This hollow knuckle turns the corner between a robot's elbow drive and its forearm. Sizes are from its centre: y to the drive, z away from the forearm.
- Drive: spigot 130 across, 18 long, at y 100. Forearm: spigot 135 across, 17.5 long, at z -109.
- Each takes eight M6 screws (22.5° + 45° steps) and four 8 mm dowels (45° + 90° steps) radially, 9 behind the face. The dowels' holes are reamed through link and spigot together, with the screws tight.
- Cap: 154 x 200, drawn out 46 away from the drive, top at z 124. Its edge lies at z 96, falls at 21° from y 34 away from the drive, and squeezes a 3 mm foam strip on the rim to 2. Its M4 screws land at x ±45, y 45, z 93 and x ±58, y -73, z 49.
- Inside: three cables, an 8 mm hose, and a fuse holder's foot (6 mm hole, 13 deep).
- Peak load: 840 Nm.
- The powered elbow needs the same mouths and cap, plus a ledge for a motor 108 across, from z -20 to -7, with twelve M6 screws on a 120 circle. One raw part for both is welcome.
- 150 a year, plus 150 of those.

Two mouths at right angles, a wide cap opening and a free way inside make a branched shell. Milled from solid it would be mostly chips. Sand-cast in A356 with a core, it needs machining only at mouths, ledge, rim, lugs and holes. Taking the powered elbow's casting gives 300 a year from one pattern.

The general wall is 6 mm. It is thicker round the mouths, 11.5 mm at the drive and 9 mm at the forearm, where the dowels bear. At 840 Nm each of the drive's four dowels takes 840 / (4 x 0.065) = 3.2 kN, or 36 MPa on the wall. The forearm's mouth is bent by the same 840 Nm, and its dowels stand only 0.0675 x cos 45° = 0.048 m from the bending axis. Each takes 840 / (4 x 0.048) = 4.4 kN, or 63 MPa on the thinner wall. That is the higher load of the two, and still less than the 80 MPa or so at which A356 yields even as cast.

The motor's ledge stays in, with a 109 mm way through it for cables and hose. Here it gets four plain 6 mm holes, which hold the casting in the milling fixture; one then takes the fuse holder. Lugs inside the rim take the cap's M4 threads.

The part in FreeCAD (millimetres):

```python
"""Elbow link. Sand-cast. As the elbow link it takes the forearm's collar in place of a reducer."""

import FreeCAD as App
import Part
from FreeCAD import Vector
import math

LEAD = 0.5
PITCH = {3: 0.5, 4: 0.7, 5: 0.8, 6: 1, 8: 1.25, 10: 1.5, 12: 1.75, 16: 2}
CLEAR = {3: 3.4, 4: 4.5, 5: 5.5, 6: 6.6, 8: 9, 10: 11, 12: 13.5, 16: 17.5}
SUNK = 0.3  # countersunk heads lie this far under a round face
CAP_SLOPE = 21
BULGE_DRAFT = 3
LUG_ANGLES = (45, 25)
LUG_STOCK = 2.5
TICK_D, TICK_L = 2, 8  # zero marks

# The middle size of joint. Its z is the axis, toward the cap; its y is the branch.
r = 77
bulge = 46  # the housing is drawn out this far, away from the branch
branch = 100
out = 109  # from the branch's axis to the output end
top = 124  # and to the top of the cap
low = 85  # and to the underside of the bulge
skirt = 30  # height of the cap over the branch
knee = 34  # where its rim begins to slope
crown = 14  # its edge radius
blend = 8  # from the barrel into the branch
wall = 6  # from here on
inset = 13
socket = 18  # depth of the branch's pilot bore
radial = (8, 6)  # screws through the branch: count, size
pins = (4, 8)  # dowels between them: count, diameter
spigot = 130  # of what goes into the branch
reducer = 81  # from the output end to the motor
bolts = (12, 6, 55, 120)  # reducer to housing: count, size, length, circle
lip = 8  # flange of the motor housing, with the bearing plate's rim
ledge = 13
can = 108
seat_d = 135  # circular spline
screw = 4

back = reducer - out  # front of the motor
shelf = back + lip + ledge  # the ledge's side toward the cap
neck = r - 0.5  # radius of the branch and the output end
lug_d = 2 * (inset - wall) - 1
X = Vector(1, 0, 0)
Y = Vector(0, 1, 0)
Z = Vector(0, 0, 1)


def spot(origin, out=Z):
    """A place on a face; its z points out of the metal."""
    return App.Placement(origin, App.Rotation(Z, out))


def polar(r, angle, z=0):
    return Vector(r * math.cos(math.radians(angle)), r * math.sin(math.radians(angle)), z)


def spaced(count, start=0):
    return [start + 360 * k / count for k in range(count)]


def round_about(count, r, z, start):
    """Places on a cylinder, facing out."""
    return [spot(polar(r, a, z), polar(1, a)) for a in spaced(count, start)]


def outline(points):
    return Part.Face(Part.makePolygon(points + points[:1]))


def turn(points):
    """Revolves a section of (radius, z) about z."""
    return outline([Vector(x, 0, z) for x, z in points]).revolve(Vector(), Z, 360)


def holes(at, section):
    """A pattern of like holes."""
    form = turn(section)
    return [form.transformed(p.toMatrix()) for p in at]


def plain(at, d, depth):
    return holes(at, [(0, 0.5), (d / 2, 0.5), (d / 2, -depth - 0.5), (0, -depth - 0.5)])


def sunk(at, m, depth):
    r, sink = CLEAR[m] / 2, 2.24 * m + 2 * SUNK  # 90 degree countersink
    return holes(at, [(0, 2), (sink / 2 + 2, 2), (r, r - sink / 2), (r, -depth - 0.5), (0, -depth - 0.5)])


def tapped(at, m, length):
    depth = length + 3 * PITCH[m]
    c = round((m - PITCH[m]) * 20) / 20 / 2
    return holes(at, [(0, 0.5), (m / 2, 0.5), (m / 2, -length), (c, -length), (c, -depth), (0, -depth - 0.6 * c)])


def rim_z(y):
    return top - skirt - max(knee - y, 0) * math.tan(math.radians(CAP_SLOPE))


def over_rim(reach=200):
    """All that lies beyond the rim between housing and cap."""
    section = [(reach, rim_z(reach)), (reach, reach), (-reach, reach), (-reach, rim_z(-reach)), (knee, rim_z(knee))]
    return outline([Vector(-2 * r, y, z) for y, z in section]).extrude(X * (4 * r))


def oval(a, b, d, height):
    """A round-ended block that stands on the line from a to b."""
    u = (b - a).normalize() * (d / 2)
    n = Z.cross(u)
    wire = Part.Wire([
        Part.Arc(a + n, a - u, a - n).toShape(),
        Part.LineSegment(a - n, b - n).toShape(),
        Part.Arc(b - n, b + u, b + n).toShape(),
        Part.LineSegment(b + n, a + n).toShape(),
    ])
    return Part.Face(wire).extrude(Z * height)


def lugs():
    """Where the cap's four screws go in."""
    near, far = polar(r - inset, LUG_ANGLES[0]), polar(r - inset, -LUG_ANGLES[1]) - Y * bulge
    return [Vector(side * p.x, p.y, math.floor(rim_z(p.y - lug_d / 2)) - 1) for p in (near, far) for side in (-1, 1)]


def half_section():
    """Half the bulge's section, with its lower edge rounded."""
    edge = crown / 2
    draft = math.radians(BULGE_DRAFT)
    centre = Vector(r - edge, -bulge, -low - edge * math.tan(draft) + edge / math.cos(draft))

    def on_edge(angle):
        a = math.radians(angle)
        return centre + Vector(edge * math.cos(a), 0, -edge * math.sin(a))

    start, middle, end = on_edge(90 - BULGE_DRAFT), on_edge((90 - BULGE_DRAFT) / 2), on_edge(0)
    bottom = Vector(0, -bulge, -low - r * math.tan(draft))
    corner, summit = Vector(r, -bulge, top), Vector(0, -bulge, top)
    return Part.Face(Part.Wire([
        Part.LineSegment(bottom, start).toShape(),
        Part.Arc(start, middle, end).toShape(),
        Part.LineSegment(end, corner).toShape(),
        Part.LineSegment(corner, summit).toShape(),
        Part.LineSegment(summit, bottom).toShape(),
    ]))


def housing_skin():
    """The outside: barrel, bulge and branch."""
    edge = crown / 2
    # The barrel's seam lies away from the branch
    tee = Part.makeCylinder(r, 4 * r, Vector(0, 0, -2 * r)).rotated(Vector(), Z, -90)
    tee = tee.fuse(Part.makeCylinder(neck, branch, Vector(), Y)).removeSplitter()
    tee = tee.makeFillet(blend, [e for e in tee.Edges if isinstance(e.Curve, Part.BSplineCurve)])
    floor = -neck - blend - 1
    tee = tee.common(Part.makeBox(4 * r, 2 * branch, top - floor, Vector(-2 * r, 0, floor)))

    half = half_section()
    flank = half.extrude(Y * bulge)
    skin = half.revolve(Vector(0, -bulge, 0), Vector(0, 0, -1), 180)
    skin = skin.multiFuse([flank, flank.mirror(Vector(), X)]).removeSplitter()
    skin = skin.fuse(Part.makeCylinder(neck, out + edge - low, Vector(0, 0, -out))).removeSplitter()
    return skin.fuse(tee).removeSplitter()


def crescent():
    """The hollow of the bulge beside the barrel, its two corners rounded."""
    inner = r - wall - 0.5
    centre = Vector(0, -bulge, shelf)
    axis = Vector(0, 0, shelf)
    # Centre of the corner's radius, inside the bulge's circle and outside the barrel's
    y = ((inner - wall) ** 2 - (r + wall) ** 2 - bulge ** 2) / (2 * bulge)
    p = Vector(math.sqrt((r + wall) ** 2 - y ** 2), y, shelf)
    u, v = (p - centre).normalize(), (axis - p).normalize()
    a, m, b = p + u * wall, p + (u + v).normalize() * wall, p + v * wall
    a2, m2, b2 = [Vector(-q.x, q.y, q.z) for q in (a, m, b)]
    wire = Part.Wire([
        Part.Arc(a, Vector(0, -bulge - inner, shelf), a2).toShape(),
        Part.Arc(a2, m2, b2).toShape(),
        Part.Arc(b2, Vector(0, -r, shelf), b).toShape(),
        Part.Arc(b, m, a).toShape(),
    ])
    return Part.Face(wire).extrude(Z * -(shelf + low - wall))


def housing_room(past=1):
    """The inside, as finished"""
    barrel = Part.makeCylinder(min(r, branch - socket) - 1, out + shelf, Vector(0, 0, -out))
    room = Part.makeCylinder(spigot / 2 - 4, branch + past, Vector(), Y).cut(barrel)
    room = room.fuse(oval(Vector(0, 0, shelf), Vector(0, -bulge, shelf), 2 * (r - wall), top + past - shelf)).removeSplitter()
    room = room.fuse(crescent()).removeSplitter()
    seat, way = seat_d / 2, can / 2 + 0.5
    room = room.fuse(turn([(0, -out - past), (seat, -out - past), (seat, back + lip), (way, back + lip), (way, shelf), (0, shelf)])).removeSplitter()
    for p in lugs():
        centre = Vector(0, min(max(p.y, -bulge), 0), 0)
        outward = (Vector(p.x, p.y, 0) - centre).normalize()
        foot = Vector(p.x, p.y, p.z - 1.6 * lug_d)
        room = room.cut(oval(foot, foot + outward * (2 * wall), lug_d - 1, 1.6 * lug_d + LUG_STOCK))
    return room


def link_holes(place, z, depth):
    """Radial screws, and the dowels that carry a link's torque and moment."""
    screws = [place * p for p in round_about(radial[0], neck, z, 180 / radial[0])]
    dowels = [place * p for p in round_about(pins[0], neck, z, 45)]
    return sunk(screws, radial[1], depth) + plain(dowels, pins[1], depth)


def housing_holes():
    """Ledge, radial screws and dowels, lugs. The link's ledge has four plain holes, for the milling fixture."""
    fixture = [spot(polar(bolts[3] / 2, a, shelf)) for a in spaced(4)]
    return [
        *plain(fixture, bolts[1], ledge),
        *link_holes(App.Placement(), socket / 2 - out, r - seat_d / 2 + 0.5),
        *link_holes(spot(Vector(0, branch, 0), Y), -socket / 2, neck - spigot / 2 + 1),
        *tapped([spot(p) for p in lugs()], screw, 2.5 * screw),
    ]


def housing_ticks():
    """Zero marks on both sides, at the output end, and on the branch."""
    marks = []
    for side in (-1, 1):
        marks.append(Part.makeCylinder(TICK_D / 2, TICK_L, Vector(side * neck, 0, -out)))
        marks.append(Part.makeCylinder(TICK_D / 2, TICK_L, Vector(side * neck, branch - TICK_L, 0), Y))
    return marks


housing = housing_skin()
housing = housing.cut(over_rim())
housing = housing.cut(housing_room())
housing = housing.cut(Part.makeCylinder(spigot / 2, socket, Vector(0, branch - socket, 0), Y))
housing = housing.cut(Part.makeCone(spigot / 2 - LEAD, spigot / 2 + LEAD, 2 * LEAD, Vector(0, branch - 2 * LEAD, 0), Y))
housing = housing.cut(Part.makeCone(seat_d / 2 + LEAD, seat_d / 2 - LEAD, 2 * LEAD, Vector(0, 0, -out)))
housing = housing.cut([Part.makeCylinder(lug_d / 2, top, p) for p in lugs()])
housing = housing.cut(housing_ticks())
housing = housing.cut(housing_holes())

result = housing.removeSplitter()
Part.show(result)
```
